- Foot of a desktop microphone, used indoors; 50,000 a year.
- Heights are from the middle of its underside. A steel stem, 18 mm across, stands on top at 25 mm. Its key, 12 mm round with flats 10 mm apart, reaches 4 mm down into the base.
- An M6 × 12 cap screw (head 10 × 6 mm) with a spring washer, 12 mm across, holds the stem from below. Its head must stay clear of the desk.
- A rubber pad, 106 mm across and 1.5 mm thick with a 14 mm middle hole, is glued underneath.
- Load: 50 N from any side, 112 mm above the stem's seat.
- The rest of the microphone weighs 370 g. On a level desk, a 2 N nudge at that same height must not tip it.
- Limits: 125 mm across, 450 g.

The foot must be heavy, but a solid zinc one would weigh about 1.05 kg. I therefore die-cast it in zinc as a 3 mm crown over eight pockets, parted by ribs 1.8 mm thick at the bottom. That leaves roughly 0.36 kg, and the microphone tips at 7.16 N × 53 / 138.5 = 2.7 N. The same shape in aluminium would tip at about 1.9 N.

At 110 mm across, it overhangs the pad by 2 mm all round. The crown ends in a flat 18 mm wide, the stem's own width.

The key's socket is 4.5 mm deep, 0.5 mm more than the key, so the stem seats on its shoulder and not on its key. The screw sits in a 14 mm well under a 3 mm floor. The side load makes 5.6 N m, which the stem's edge, 8.2 mm out, turns into about 680 N in the screw. Round the washer, the floor sees 680 / (π × 12 × 3) = 6 MPa in shear. Powder coat finishes it.

The model, in FreeCAD:

```python
"""Base."""

import FreeCAD as App
import Part
from FreeCAD import Vector
from math import cos, hypot, pi, radians, sin, sqrt, tan

BASE_D, BASE_H, CROWN_R = 110, 25, 92
BASE_WALL, BASE_RIM, BASE_RIB, BASE_POCKETS, BASE_DRAFT, WELL_D, BOLT_HOLE = 3, 4.5, 1.8, 8, 1.5, 14, 6.6
STEM_D = 18
KEY_D = 12
KEY_FLATS = 10
KEY_H = 4
WALL = 2
PLAY = 0.15
ROOT = 0.5
CROWN_Z = BASE_H - sqrt(CROWN_R**2 - (STEM_D / 2) ** 2)
SEAT_H = BASE_H - KEY_H - ROOT - BASE_WALL

Z_AXIS = Vector(0, 0, 1)
draft = tan(radians(BASE_DRAFT))
crown = Vector(0, 0, CROWN_Z)

# sector between two ribs, its sides half a rib away from the radial lines
half = pi / BASE_POCKETS


def polar(r, angle):
    return Vector(r * cos(angle), r * sin(angle), 0)


def sector(z):
    """Outline of a pocket at height z, with rounded corners."""
    inset = z * draft
    r = 2 - inset
    r_in = WELL_D / 2 + WALL + inset
    r_out = BASE_D / 2 - BASE_RIM - inset
    h = BASE_RIB / 2 + inset + r  # from the radial line to the corner centres

    def side(s):
        along = polar(1, (2 - s) * half)
        inward = polar(1, (2 - s) * half + s * pi / 2)
        c_in = along * sqrt((r_in + r) ** 2 - h**2) + inward * h
        c_out = along * sqrt((r_out - r) ** 2 - h**2) + inward * h
        radial_in = c_in * (1 / c_in.Length)
        radial_out = c_out * (1 / c_out.Length)
        return [
            c_in - radial_in * r,
            c_in - (radial_in + inward).normalize() * r,
            c_in - inward * r,
            c_out - inward * r,
            c_out + (radial_out - inward).normalize() * r,
            c_out + radial_out * r,
        ]

    a = side(1)
    b = side(-1)[::-1]
    curves = [
        Part.Arc(a[0], a[1], a[2]),
        Part.LineSegment(a[2], a[3]),
        Part.Arc(a[3], a[4], a[5]),
        Part.Arc(a[5], polar(r_out, 2 * half), b[0]),
        Part.Arc(b[0], b[1], b[2]),
        Part.LineSegment(b[2], b[3]),
        Part.Arc(b[3], b[4], b[5]),
        Part.Arc(b[5], polar(r_in, 2 * half), a[0]),
    ]
    wire = Part.Wire([c.toShape() for c in curves])
    wire.translate(Vector(0, 0, z))
    return wire


pocket = Part.makeLoft([sector(0), sector(BASE_H)], True, True)
pocket = pocket.common(Part.makeSphere(CROWN_R - BASE_WALL, crown))
roof = [f for f in pocket.Faces if isinstance(f.Surface, Part.Sphere)][0]
pocket = pocket.makeFillet(1, roof.Edges)

base = Part.makeCone(BASE_D / 2, BASE_D / 2 - BASE_H * draft, BASE_H)
base = base.common(Part.makeSphere(CROWN_R, crown))
# outer edge of the crown
rim = min(base.Edges, key=lambda e: e.CenterOfMass.distanceToPoint(Vector(0, 0, BASE_H / 3)))
base = base.makeFillet(0.5, [rim])
for i in range(BASE_POCKETS):
    base = base.cut(pocket.rotated(Vector(0, 0, 0), Z_AXIS, i * 360 / BASE_POCKETS))

# well for the screw
well = Part.makeCone(WELL_D / 2, WELL_D / 2 - SEAT_H * draft, SEAT_H)
well = well.makeFillet(ROOT, [max(well.Edges, key=lambda e: e.CenterOfMass.z)])
base = base.cut(well)

# keyed socket
floor_z = SEAT_H + BASE_WALL
socket_h = BASE_H - floor_z
inset = socket_h * tan(radians(2))
r, y = KEY_D / 2 + 2 * PLAY, KEY_FLATS / 2 + 2 * PLAY
socket = Part.makeCone(r - inset, r, socket_h, Vector(0, 0, floor_z))
socket = socket.rotated(Vector(0, 0, 0), Z_AXIS, 90)  # seam on the side of a flat
flats = Part.Face(
    Part.makePolygon(
        [
            Vector(-KEY_D, -y + inset, floor_z),
            Vector(-KEY_D, y - inset, floor_z),
            Vector(-KEY_D, y, BASE_H),
            Vector(-KEY_D, -y, BASE_H),
            Vector(-KEY_D, -y + inset, floor_z),
        ]
    )
).extrude(Vector(2 * KEY_D, 0, 0))
base = base.cut(socket.common(flats))

# edges around the mouth and the floor of the socket
edges = [
    e
    for e in base.Edges
    if e.BoundBox.ZMin > SEAT_H + WALL
    and e.BoundBox.ZLength < ROOT
    and all(hypot(v.X, v.Y) < WELL_D / 2 for v in e.Vertexes)
]
base = base.makeFillet(ROOT, edges)

base = base.cut(Part.makeCylinder(BOLT_HOLE / 2, BASE_H + 1))

result = base
Part.show(result)
```
